Behind the nut of a banjo, an opening in the peghead's face gives access to the nut that adjusts the neck. It needs a lid.

- Datum: the peghead's face, at the back of the string nut, on the centre line.
- The opening is 10 mm wide and runs from the string nut to 36.2 mm.
- The strings cross 4.3 mm above the face at the string nut and rise from there. They must not touch the lid.
- The peghead is 30.8 mm wide at the string nut. The first tuning pegs stand at 61 mm, 18 mm each side of the centre line.
- The owner takes the lid off perhaps once a season, with a small screwdriver and the strings on.
- It is in plain sight and should look finished.
- Yearly need: 2,000.

A flat plate is enough, since the lid carries no load. Black ABS sheet, 2 mm thick, leaves 2.3 mm under the strings. The router cuts it in one set-up, with the sheet taped to a plate.

The outline is a bell, 30 mm wide at the string nut and 44 mm long, narrowing toward the pegs. Where the opening ends the plate is still about 16 mm wide, so it overlaps the 10 mm opening by more than 2 mm each side.

Three small wood screws hold it: two at 4 mm from the string nut, 9.3 mm off the centre line, and one at 39 mm, just past the opening. All three land in solid wood. Their 2.2 mm holes are countersunk to 4 mm, so the heads lie flush under the strings. A 1 mm chamfer round the top softens the visible edge.

The part in FreeCAD (millimetres):

```python
"""Truss cover."""

import FreeCAD as App
import Part
from FreeCAD import Vector

COVER_EDGE = [(15, 0), (11, 13), (9.7, 27), (7.5, 37), (0, 44)]
COVER_T, COVER_SCREWS = 2, [(9.3, 4), (-9.3, 4), (0, 39)]


def arc_face(points):
    """The outline through a chain of three-point arcs and its mirror image, closed across its foot."""
    points = points + [(-x, y) for x, y in reversed(points[:-1])]
    points = [Vector(x, y, 0) for x, y in points]
    edges = []
    for i in range(1, len(points), 2):
        edges.append(Part.Arc(points[i - 1], points[i], points[i + 1]).toShape())
    edges.append(Part.makeLine(points[-1], points[0]))
    return Part.Face(Part.Wire(edges))


result = arc_face(COVER_EDGE).extrude(Vector(0, 0, COVER_T))
top_edges = [e for e in result.Edges if e.CenterOfMass.z > COVER_T - 0.01]
result = result.makeChamfer(1, top_edges)

for x, y in COVER_SCREWS:
    result = result.cut(Part.makeCylinder(2.2 / 2, COVER_T + 2, Vector(x, y, -1)))
    # 90 degree countersink, as deep as its radius
    result = result.cut(Part.makeCone(0, 4 / 2, 4 / 2, Vector(x, y, COVER_T - 4 / 2)))

Part.show(result)
```
